Below the work of a spray machine lies a cabinet full of electrics, and this part is its roof. It must keep paint and solvent out for good, and it carries about 30 kg of drip trays on four cross strips.

The datum is the axis of an upright collar, 140 mm outside, which comes up through the roof. Two cross rails, level on top, span 720 to 760 mm ahead of the axis and 500 to 540 mm behind it. Joists 40 mm wide lie at the same level, 140 and 720 mm to each side. The side rails' inner faces are 890 mm from the axis, and they rise 20 mm above that level. The cabinet is held 50 Pa above the booth. Sixty are needed a year.

A roof that must never leak is best made from one sheet and welded all round, with no screws and no gasket. I cut it from 1.5 mm DC01 at 1,778 × 1,284 mm.

It must drop between the side rails, whose inner faces are 1,780 mm apart. A sheet of that full width would have no play, and would jam if the welded frame had drawn in at all. At 1,778 mm it has 1 mm free on each side, and a fillet weld bridges that gap and closes the corner. At front and rear it stops 8 mm short of the rails' outer edges. It then lies on 32 mm of rail and leaves a ledge for the bead.

The only opening is a 140.4 mm hole for the collar. Its gap of 0.2 mm all round is small enough to weld shut. Everything else that enters the cabinet has to come another way.

The widest bay between joists is 540 mm clear. The trays' weight is spread by the cross strips, which reach from joist to joist, so thin sheet is enough.

The model, in OpenSCAD:

```openscad
// Deck sheet. The collar's axis stands at x = 0, y = 60; the front lies toward -y,
// and z = 0 is the underside, on the rails and joists.

$fn = 192;

HALF = 1000;
FRONT = -700;
REAR = 600;
BIG = 110;
SKIN = 1.5;
INNER = HALF - BIG;
PIVOT_Y = 60;
COLLAR_D = 140;
eps = 0.01;

// A plate with round corners.
module slab(w, h, r, z0, z1, at = [0, 0]) {
    translate([at.x, at.y, z0])
        linear_extrude(z1 - z0)
            offset(r = r)
                square([w - 2 * r, h - 2 * r], center = true);
}

difference() {
    slab(2 * INNER - 2, REAR - FRONT - 16, 1, 0, SKIN, [0, (FRONT + REAR) / 2]);  // 1 mm free at each side rail
    translate([0, PIVOT_Y, -eps])
        cylinder(d = COLLAR_D + 0.4, h = SKIN + 2 * eps);
}
```
